- Ties the front and rear arm on one side of a quadcopter, under the plate that clamps them.
- Datum: frame centre, x outward, y to the tail, mm.
- Held by the two outer arm screws, M3, at (43.0, 37.4) and (43.0, -37.4), driven from below.
- It lies flat against the plate's underside, which stands 7.5 above the ground. Only screw heads, up to 1.8 high, hang below it elsewhere, and the arms sag about 2.5 under full load.
- The clamping plates carry the 35 N thrust of each motor; the brace only helps to hold the arms' spread, with no set force.
- Grass and grit; 1,000 a year.

Ground clearance decides the thickness. A 3 mm brace leaves 4.5 mm under it, and 2 mm once the arms sag. The screw heads must not use that up, so both holes are countersunk to 6.8 mm. The sinks are 1.8 mm deep and leave 1.2 mm of sheet under the heads.

It is routed from phenolic laminate. The piece is small and slim, so it stays on tabs in the sheet until the cutting is done.

Each end widens to a pad round its screw, with about 6 mm from the hole's centre to the nearest edges. Between the pads runs a straight strip 5.5 mm wide, set a little outside the line of the screws. The outline is symmetrical, so the same piece fits left and right.

The part in OpenSCAD (millimetres):

```openscad
/*
Side brace. Ties a front arm to a rear arm. Built with its countersinks up.
*/

$fn = 96;
eps = 0.01;

M3_CLEAR = 3.2;
SINK_D = 6.8;  // countersink for ISO 10642 M3
BRACE_T = 3;
ARM_ANGLE = 41;  // from the cross axis
OUTER_SCREW = [57, 0];
BRACE_X = 47.5;
BRACE_W = 5.5;
BRACE_SPAN = 48;
BRACE_PAD = 6;

// A point of the right rear arm in the frame's plan.
function on_arm(u, v, angle = ARM_ANGLE) =
    [u * cos(angle) - v * sin(angle), u * sin(angle) + v * cos(angle)];

// A whole outline from its half on the +y side.
function both_edges(half) = concat(
    [for (c = half) [c[0], -c[1], c[2]]],
    [for (i = [len(half) - 1 : -1 : 0]) half[i]]
);

function unit(v) = v / norm(v);
function xy(c) = [c[0], c[1]];

// The arc of radius r that rounds corner p between its neighbours.
function corner_arc(before, p, after, r) =
    let (
        a = unit(before - p),
        b = unit(after - p),
        half_angle = acos(a * b) / 2,
        centre = p + unit(a + b) * r / sin(half_angle),
        start = p + a * r / tan(half_angle) - centre,
        start_angle = atan2(start[1], start[0]),
        sweep = sign(cross(-a, b)) * (180 - 2 * half_angle),
        steps = ceil(abs(sweep) * $fn / 360)
    )
    [for (i = [0 : steps])
        let (t = start_angle + sweep * i / steps)
        centre + r * [cos(t), sin(t)]];

// A profile through corners given as x, y, radius.
module outline(corners) {
    n = len(corners);
    polygon([
        for (i = [0 : n - 1])
            each corner_arc(
                xy(corners[(i + n - 1) % n]),
                xy(corners[i]),
                xy(corners[(i + 1) % n]),
                corners[i][2]
            )
    ]);
}

// A countersunk through hole, with its top face at z = 0.
module countersunk_hole(depth) {
    sink_depth = (SINK_D - M3_CLEAR) / 2;
    translate([0, 0, -depth - eps])
        cylinder(d = M3_CLEAR, h = depth + 2 * eps);
    translate([0, 0, -sink_depth])
        cylinder(r1 = M3_CLEAR / 2, r2 = SINK_D / 2 + eps, h = sink_depth + eps);
}

u = OUTER_SCREW[0];
screw = on_arm(OUTER_SCREW[0], OUTER_SCREW[1]);
half = [
    [BRACE_X, BRACE_SPAN / 2, 3],
    concat(on_arm(u - BRACE_PAD, BRACE_PAD), [3]),
    concat(on_arm(u + BRACE_PAD, BRACE_PAD), [3]),
    [BRACE_X + BRACE_W, screw[1] - 2, 5]
];

difference() {
    linear_extrude(height = BRACE_T)
        outline(both_edges(half));
    for (side = [1, -1])
        translate([screw[0], side * screw[1], BRACE_T])
            countersunk_hole(BRACE_T);
}
```
